- One of two floor legs that carry a pallet stacker's load end. 400 a year, indoors.
- Datum: x forward from the fork face, y from the leg's centreline, z from the floor.
- A rocking pair of 85 mm rollers, 55 mm either side of its pivot, 98 mm wide with shims. Pivot: 20 mm shaft at x = 765, z = 53.4. It pushes up with 11 kN.
- An entry roller, 50 mm in diameter and 98 wide with shims, on a 20 mm shaft at x = 1000, z = 49.
- Both roller sets are 96 mm wide without their shims, which are picked at assembly to suit the slot as cut.
- Both shafts are 129 mm long and have a locking groove, 6.5 wide and 17 in diameter, at y = 57.
- The chassis floor rests on the leg at z = 78.8. The chassis holds the leg from x = -90 back to x = -482.
- A fork drops over it: 141.9 mm wide inside, underside at z = 80. Keep 5 mm clear at each side, and 25 mm above the floor.

The leg is a cantilever with very little height. I flame-cut it from 50.8 mm S355 plate, 130 mm wide, which fills the space between floor clearance and fork. At x = -90 the stress is 11 kN × 855 mm / 55,900 mm³ = 168 MPa. Plate of 38.1 mm would reach 299, too near yield.

A slot 98.6 mm wide, open at the tip, takes both roller sets. It starts at x = 655, 12.5 mm behind the rear roller. The two prongs left are 15.7 mm thick, and at the slot's root they see 11 kN × 110 mm / 13,500 mm³ = 90 MPa.

Both shaft seats are reamed through the two prongs together, so they line up. An M6 hole runs down from the top into each seat at y = 57, for a set screw in the shaft's groove. The tip's outer corners are rounded to 8 mm.

The model, in FreeCAD:

```python
"""Leg; z = 0 is its underside, 28 mm above the floor."""

import FreeCAD as App
import Part
from FreeCAD import Vector

T51 = 50.8
LEG_W, LEG_LOW, LEG_TIP, LEG_SLOT, SLOT_X, SLOT_R = 130, 28, 1020, 98.6, 655, 9
BOGIE_X = 765
BOGIE_Z = LEG_LOW + T51 / 2
ENTRY = (1000, 49)
AXLE_D = 20
PRONG_Y = 57
BULKHEAD_X = -482


def round_corners(block, x, radius):
    """Round the upright edges of a block at x."""
    edges = [
        e for e in block.Edges
        if abs(e.CenterOfMass.x - x) < 0.001 and abs(e.Vertexes[0].Z - e.Vertexes[1].Z) > 1
    ]
    return block.makeFillet(radius, edges)


LEG_PINS = [(BOGIE_X, BOGIE_Z), ENTRY]

leg = Part.makeBox(LEG_TIP - BULKHEAD_X, LEG_W, T51, Vector(BULKHEAD_X, -LEG_W / 2, 0))
leg = round_corners(leg, LEG_TIP, 8)

slot = Part.makeBox(LEG_TIP - SLOT_X + 10, LEG_SLOT, T51 + 2, Vector(SLOT_X, -LEG_SLOT / 2, -1))
leg = leg.cut(round_corners(slot, SLOT_X, SLOT_R))

for x, z in LEG_PINS:
    leg = leg.cut(Part.makeCylinder(AXLE_D / 2, 2 * LEG_W, Vector(x, -LEG_W, z - LEG_LOW), Vector(0, 1, 0)))
    # set screw for the pivot
    leg = leg.cut(Part.makeCylinder(6 / 2, T51 - (z - LEG_LOW), Vector(x, PRONG_Y, z - LEG_LOW)))

result = leg
Part.show(result)
```
